Carries everything that spins in a 3,750 r/min servo motor. Positions run from its front end.
- Pinion: shank 12.03 x 20, hollow, with an M6 thread right through for the screw that jacks it out; teeth 20.8 across. In a jam, 15.6 N m and about 1,800 N across, 8 ahead of the end, plus 775 N of thrust at 9.4 radius.
- Seal lip for a 20 shaft, within 9 to 16.
- Bearing 6204 (bore 20) at 19.5 to 33.5, put on from the front and held there by a 0.5 shim and a DIN 471 ring 20 x 1.2.
- Two magnet cores, bore 22.00, at 100.5 to 168.5, key 4 wide; a 4 mm ring, bore 21.97, at each end.
- Bearing 6202 (bore 15) at 180 to 191.
- Brake hub, bore 14, at 212.5 to 228.5, key 5 wide, with a 0.5 shim ahead of it and a DIN 471 ring 14 x 1 behind.
- Resolver rotor, bore 10, at 247.5 to 271.5, key 3 wide, in line with the cores' key; held by an M5 bolt.
- 4,000 a year.

The pinion is wider than the 20 mm bearing that must slide on from the front, so it cannot be part of the shaft. The front end has a 12.00 mm socket instead, 23 deep, which grips the shank with 0.03 mm.

A 26 mm collar behind the front bearing is the largest diameter. From there the steps fall toward both ends, so every piece slides on from one end or the other. The cores' seat is 22.03 for a light press. The shaft ends at 271, half a millimetre inside the resolver rotor, so that the bolt clamps the rotor and not the shaft.

The weak place is the retaining-ring groove over the socket, 19 mm outside and 12 inside. The pressed-in shank stretches it with some 300 MPa, and a jam adds about 95 MPa of bending. Tempered 42CrMo4 bears both.

The shaft is turned from bar, with all three key seats milled in one line. The seal's track is induction-hardened and the seats are ground.

The model, in build123d:

```python
"""Rotor shaft."""

from math import radians, tan
from build123d import *

LEAD_IN = 0.5
SEAT_FIT = 0.01  # k5 under a bearing's inner ring
CORE_FIT = 0.03
KEY_FIT = 0.03  # P9 key seats
HUB_PLAY = 0.02
PINION_1_W = 16
MESH_1 = -49.5
B6202 = (15, 35, 11)
B6204 = (20, 47, 14)
SHIM = 0.5
BRAKE_KEY = (5, 5, 12, 3)
CORE_KEY, RESOLVER_KEY = (4, 4, 40, 2.5), (3, 3, 8, 1.8)  # in one line, they clock the resolver to the magnets
SHANK_D = 12
SHANK_L = 20
FRONT_L = 52
STATOR_L = 81
SHIELD_L = 20
HOUSING_L = 57
SHIELD_AT = FRONT_L + STATOR_L
HOUSING_AT = SHIELD_AT + SHIELD_L
COVER_AT = HOUSING_AT + HOUSING_L
FLOOR = -8
REAR_BEARING = 5.5
STACK_L = 68
STATOR_STOP = 7
STACK_AT = FRONT_L + STATOR_STOP
STACK_END = STACK_AT + STACK_L
CORE_BORE = 22
BALANCE_T = 4
ROTOR_AT, ROTOR_COLLAR_D, ROTOR_NECK_D = MESH_1 + PINION_1_W / 2, 26, 20
BRAKE_L = 33
BRAKE_END = HOUSING_AT + BRAKE_L
HUB_BORE = 14
HUB_L = 16
HUB_AT = BRAKE_END + 1 - HUB_L
RESOLVER_L = 24
RESOLVER_BORE = 10
RESOLVER_AT = COVER_AT - 4
ROTOR_END = RESOLVER_AT + RESOLVER_L - 0.5


def outline(corners):
    """A closed outline through corners (x, y), or (x, y, radius) where they are rounded."""
    with BuildSketch() as sketch:
        Polygon(*[corner[:2] for corner in corners], align=None)
        for x, y, radius in (corner for corner in corners if len(corner) > 2):
            fillet(sketch.vertices().sort_by_distance((x, y))[0], radius)
    return sketch.sketch


def section(corners, centre=(0, 0)):
    """A half section (radius, z), ready to revolve about the line through centre."""
    return Pos(*centre) * (Plane.XZ * outline(corners))


TAP_DRILL = {2.5: 2.05, 3: 2.5, 4: 3.3, 5: 4.2, 6: 5, 8: 6.8, 10: 8.5}
PITCH = {2.5: 0.45, 3: 0.5, 4: 0.7, 5: 0.8, 6: 1, 8: 1.25, 10: 1.5}


def drill_depth(d, depth):
    """A blind hole is drilled three pitches past its thread."""
    return depth + 3 * PITCH[d]


def drill_point(d):
    return d / 2 / tan(radians(59))


def tapped(d, depth):
    """A blind tapped hole that runs from the origin down -Z."""
    core, floor = TAP_DRILL[d] / 2, drill_depth(d, depth)
    with BuildPart() as hole:
        revolve(section([(0, 1), (d / 2, 1), (d / 2, -depth), (core, -depth), (core, -floor), (0, -floor - drill_point(2 * core))]), Axis.Z)
    return hole.part


def bored(d, start, end, groove=None):
    """Half section of a bore from start to end with its lead-in, and a retaining ring's groove (diameter, from, to)."""
    way = 1 if end > start else -1
    ring = [(d / 2, groove[1]), (groove[0] / 2, groove[1]), (groove[0] / 2, groove[2]), (d / 2, groove[2])] if groove else []
    return [(0, start - way), (d / 2 + LEAD_IN + 1, start - way), (d / 2, start + way * LEAD_IN), *ring, (d / 2, end), (0, end)]


FRONT_BEARING = FLOOR - B6204[2]


def key_seat(key, d, middle, tight=KEY_FIT):
    """The outline of a key's pocket, on its floor, on the +X side of a shaft of diameter d."""
    width, _, length, depth = key
    with BuildSketch(Plane((d / 2 - depth, 0, middle), x_dir=(0, 0, 1), z_dir=(1, 0, 0))) as sketch:
        SlotOverall(length, width - tight)
    return sketch.sketch


def stepped(steps):
    """The outline (radius, z) of a shaft from its steps (diameter, end), with a lead-in wherever a step ends free."""
    corners, z = [], 0
    for k, (d, end) in enumerate(steps):
        before, after = steps[k - 1][0] if k else 0, steps[k + 1][0] if k + 1 < len(steps) else 0
        corners += [(d / 2 - LEAD_IN, z), (d / 2, z + LEAD_IN)] if d > before + 1.5 else [(d / 2, z)]
        corners += [(d / 2, end - LEAD_IN), (d / 2 - LEAD_IN, end)] if d > after + 1.5 else [(d / 2, end)]
        z = end
    return corners


def shaft_section(steps):
    return section([(0, 0), *stepped(steps), (0, steps[-1][1])])


def ring_groove(groove):
    d, start, end = groove
    return section([(d / 2, start), (d / 2 + 3, start), (d / 2 + 3, end), (d / 2, end)])


REAR_BEARING_AT = SHIELD_AT + REAR_BEARING
ROTOR_STEPS = [(d, end - ROTOR_AT) for d, end in (
    (B6204[0] + SEAT_FIT, FLOOR), (ROTOR_COLLAR_D, STACK_AT - BALANCE_T), (CORE_BORE + CORE_FIT, STACK_END + BALANCE_T), (ROTOR_NECK_D, REAR_BEARING_AT),
    (B6202[0] + SEAT_FIT, HUB_AT - SHIM), (HUB_BORE - HUB_PLAY, RESOLVER_AT), (RESOLVER_BORE - HUB_PLAY, ROTOR_END),
)]
ROTOR_RING_END, HUB_RING_AT = FRONT_BEARING - SHIM, HUB_AT + HUB_L
ROTOR_RINGS = [(19, ROTOR_RING_END - 1.3 - ROTOR_AT, ROTOR_RING_END - ROTOR_AT), (13.4, HUB_RING_AT - ROTOR_AT, HUB_RING_AT + 1.1 - ROTOR_AT)]  # DIN 471 grooves
ROTOR_KEYS = [(key, d, middle - ROTOR_AT) for key, d, middle in (
    (CORE_KEY, CORE_BORE, STACK_AT + STACK_L / 2), (BRAKE_KEY, HUB_BORE, HUB_AT + HUB_L / 2), (RESOLVER_KEY, RESOLVER_BORE, RESOLVER_AT + 1.5 + RESOLVER_KEY[2] / 2),
)]
SOCKET_L, ROTOR_THREAD, ROTOR_CENTRE_D = SHANK_L + 3, 13, 6.5

with BuildPart() as shaft:
    revolve(shaft_section(ROTOR_STEPS), Axis.Z)
    for groove in ROTOR_RINGS:
        revolve(ring_groove(groove), Axis.Z, mode=Mode.SUBTRACT)
    for seat in ROTOR_KEYS:
        extrude(key_seat(*seat), 5, mode=Mode.SUBTRACT)
    revolve(section([*bored(SHANK_D, 0, SOCKET_L)[:-1], (0, SOCKET_L + drill_point(SHANK_D))]), Axis.Z, mode=Mode.SUBTRACT)
    with Locations((0, 0, ROTOR_END - ROTOR_AT)):
        add(tapped(5, ROTOR_THREAD), mode=Mode.SUBTRACT)
    end = ROTOR_END - ROTOR_AT
    revolve(section([(0, end), (ROTOR_CENTRE_D / 2, end), (0, end - ROTOR_CENTRE_D / 2)]), Axis.Z, mode=Mode.SUBTRACT)

result = shaft.part
```
